The underside of a hot water urn needs a closing part that keeps fingers and spills from live wiring and carries the urn on its feet.

- Heights from the table, radii from the urn's axis.
- The steel skirt above ends at 29 in a ring of 109 outside radius; its edge should not show or cut.
- Three steel brackets with M4 threads at radius 92, at 30°, 150° and 270°, have their undersides at 24. They bring down 33 N each. Screws are M4 x 8 with 9 mm washers, driven from below.
- Bought rubber feet: 14 across, 4 high, for a 6 hole in a 2.5 panel. On a 10° slope the full urn, its weight 195 up, must not tip.
- Leads hang down to 40.
- Stay within radius 120, so that a cup fits under the tap.
- Warm air above, wet table below.
- One per urn, 20,000 a year.

It lies under live wiring on a wet table, so it is moulded in flame-retardant polypropylene: a shallow pan, open side up, with a 2.5 mm floor 4 mm above the table.

The wall rises to 30.5 mm. Inside its top a ledge lies 0.1 mm under the skirt's edge and a lip stands round it, so the raw steel is covered. The outside radius is 110.8 mm.

Three hollow posts reach up to the brackets at 24 mm. Each is open from below and closed by 2.5 mm at the top, so the screw's head and washer are sunk out of sight. The 5.5 mm holes take up the error between three welded brackets.

Six feet sit at 95 mm radius. The nearest tipping edge is then 95 × cos 30° = 82 mm out, and the urn tips only past 20°. Eighteen slots, 3 mm wide, let air in and water out.

The model, in FreeCAD:

```python
"""Base."""

import FreeCAD as App
import Part
from FreeCAD import Vector

SKIRT_Z = 29
SKIRT_FOOT_R = 109
BASE_R, BASE_WALL = 110.8, 2.5
FOOT_H, FOOT_R, FOOT_HOLE = 4, 95, 6  # push-in rubber feet
BRACKET_Z = 24
BRACKET_R = 92
BRACKET_ANGLES = (30, 150, 270)
M4_WIDE = 5.5

ORIGIN, Z_AXIS = Vector(0, 0, 0), Vector(0, 0, 1)


def around(shape, angles):
    """Copies of the shape, turned about the Z axis."""
    return [shape.rotated(ORIGIN, Z_AXIS, angle) for angle in angles]


def cones(bottom_r, top_r, height):
    """Upright cones at the bracket screws, standing on the underside of the base."""
    cone = Part.makeCone(bottom_r, top_r, height, Vector(BRACKET_R, 0, FOOT_H))
    return around(cone, BRACKET_ANGLES)


def fillet_circle(solid, circle_r, z, fillet_r):
    """Fillet the circular edge of the given radius and height."""
    edges = [
        e for e in solid.Edges
        if isinstance(e.Curve, Part.Circle)
        and abs(e.Curve.Radius - circle_r) < 1e-4
        and abs(e.Curve.Center.z - z) < 1e-4
    ]
    return solid.makeFillet(fillet_r, edges)


floor, ledge, rim = FOOT_H + BASE_WALL, SKIRT_Z - 0.1, SKIRT_Z + 1.5
profile = [
    (0, FOOT_H), (BASE_R - 1, FOOT_H), (BASE_R, rim), (SKIRT_FOOT_R + 0.4, rim), (SKIRT_FOOT_R + 0.4, ledge),
    (BASE_R - 3.2, ledge), (BASE_R - 3.7, floor), (0, floor), (0, FOOT_H),
]
base = Part.Face(Part.makePolygon([Vector(x, 0, z) for x, z in profile])).revolve(ORIGIN, Z_AXIS, 360)
base = fillet_circle(base, BASE_R - 1, FOOT_H, 6)  # outer bottom corner
base = fillet_circle(base, BASE_R, rim, 0.8)  # outer rim
base = fillet_circle(base, BASE_R - 3.7, floor, 3.5)  # wall to floor

# for the rubber feet
feet = around(Part.makeCylinder(FOOT_HOLE / 2, floor, Vector(FOOT_R, 0, 0)), range(0, 360, 60))
base = base.cut(feet)

# screw wells
screws = around(Part.makeCylinder(M4_WIDE / 2, rim, Vector(BRACKET_R, 0, 0)), BRACKET_ANGLES)
base = base.fuse(cones(8, 7.4, BRACKET_Z - FOOT_H)).removeSplitter()
base = base.cut(cones(5.8, 5.2, BRACKET_Z - floor)).cut(screws)

# air slots
slot_r = 3 / 2
x1, x2 = 68 - 22 / 2 + slot_r, 68 + 22 / 2 - slot_r
slot = Part.Face(Part.Wire([
    Part.LineSegment(Vector(x1, -slot_r, FOOT_H), Vector(x2, -slot_r, FOOT_H)).toShape(),
    Part.Arc(
        Vector(x2, -slot_r, FOOT_H), Vector(x2 + slot_r, 0, FOOT_H), Vector(x2, slot_r, FOOT_H)
    ).toShape(),
    Part.LineSegment(Vector(x2, slot_r, FOOT_H), Vector(x1, slot_r, FOOT_H)).toShape(),
    Part.Arc(
        Vector(x1, slot_r, FOOT_H), Vector(x1 - slot_r, 0, FOOT_H), Vector(x1, -slot_r, FOOT_H)
    ).toShape(),
])).extrude(Vector(0, 0, BASE_WALL))
slots = around(slot, range(0, 360, 20))
result = base.cut(slots).removeSplitter()
Part.show(result)
```
